The column of a monitor stand turns 45 degrees each way on a fixed steel plate, and this piece is what it slides on. One goes on top of the plate and an identical one underneath, so we need 200,000 a year.

Take the centre of the plate's 70 mm bore as datum. The plate is 3 mm thick. From above, an aluminium disc brings a 66.4 mm hub down through your piece into the bore; the hub's root has a 0.6 mm fillet. From below, a wave spring, 69 mm inside and 80 mm outside, presses with 100 N. Each piece must centre itself in the bore and keep the hub off the steel. A slot in the plate starts 49.7 mm from the centre, and the gap between plate and disc may be 1.5 mm at most.

The load is 90 N of weight plus a 4 N m tipping moment. It has to turn smoothly in an office for years.

The piece must slide on zinc-plated steel and cast aluminium at low pressure, so I mould it in acetal. The flange is 92 mm across, which covers the wave spring and stays clear of the slot, and 1.2 mm thick. Weight and spring make 190 N on about 2,800 mm2, or 0.07 MPa, and the moment adds about as much again at the edge.

A collar of 69.7 mm centres it in the 70 mm bore. The collar is 1.3 mm long, because two of them face each other in a 3 mm plate; 0.4 mm is left between them. The inside is 66.8 mm, which gives the hub 0.2 mm a side and leaves a collar wall of 1.45 mm.

The hub's fillet reaches 33.8 mm from the centre, so I chamfer the bore's upper edge by 0.4 mm to let the disc lie flat.

The model, in FreeCAD:

```python
"""Glide ring."""

import FreeCAD as App
import Part
from FreeCAD import Vector

BORE_D = 70
GLIDE_D = 92
GLIDE_T = 1.2
HUB_D = 66.4

hole_r = (HUB_D + 0.4) / 2

ring = Part.makeCylinder(GLIDE_D / 2, GLIDE_T)
hub = Part.makeCylinder((BORE_D - 0.3) / 2, 1.3, Vector(0, 0, -1.3))
hole = Part.makeCylinder(hole_r, GLIDE_T + 1.3, Vector(0, 0, -1.3))
chamfer = Part.makeCone(hole_r, hole_r + 0.4, 0.4, Vector(0, 0, GLIDE_T - 0.4))

result = ring.fuse(hub).cut(hole).cut(chamfer)
Part.show(result)
```
